- Holds powder above the agitator of a weighed feeder.
- Bottom: joins a clamp ring with a neck 250 mm across outside and a 242 mm bore.
- Top: joins a clamp ring 230 mm across outside with a 227 mm bore.
- Inside: a guard grid 228 mm across is welded in, its top 19.5 mm below the cone's top edge. With the lid off it keeps an arm from the agitator.
- With the bowl below it must hold 6 kg of powder at 0.5 kg/l. The bowl and the lower ring add about 2.5 l.
- The powder is cohesive and tends to bridge.
- Height between the rings: 400 mm at most.
- The load cell carries its weight, and it is lifted off by hand for washing.
- 12 a year.

Powder bridges where walls close in on it. Here the lower ring is the wider one, so the wall opens downward by 1.7° a side and gives an arch less hold. It doesn't rule one out: 1.7° is far less than the friction angle of powder on steel, so a very cohesive powder can still hang on the wall. The stickiest powder has still to be tried.

The 6 kg is 12 l. I make the cone 333 high, which gives 14.7 l by itself and leaves air above a full batch.

Sheet of 1.5 mm in 316L keeps it light to lift and matches the top ring's wall. The blank is laser-cut and formed along lines that meet at the cone's apex, with one butt seam, welded and ground flush. Spinning would need a former, which 12 a year don't repay.

One weak spot: the lower ring's bore is 5 mm smaller than the cone's, so a 2.5 mm ledge remains there. It can give an arch a foothold, and has to be wiped.

The part in CadQuery (millimetres):

```python
"""Hopper. It widens downward, so that powder is less apt to arch."""

import cadquery as cq

THIN = 1.5
GASKET_T = 1
HOPPER_D = 250
HOPPER_TOP_D = 230
RING_H = 14
BUTT_GAP = 0.2
HOPPER_Z = 1504
LID_Z = 1866
HOPPER_H = LID_Z - HOPPER_Z - GASKET_T - 2 * RING_H

part = (
    cq.Workplane("XZ")
    .polyline([
        (HOPPER_D / 2 - THIN, 0),
        (HOPPER_D / 2, 0),
        (HOPPER_TOP_D / 2, HOPPER_H),
        (HOPPER_TOP_D / 2 - THIN, HOPPER_H),
    ])
    .close()
    .revolve(360, (0, 0, 0), (0, 1, 0))
)
seam = cq.Workplane("XY").box(BUTT_GAP, HOPPER_D, HOPPER_H, centered=(True, False, False))
part = part.cut(seam)  # the butt seam is welded and ground flush

result = part
```
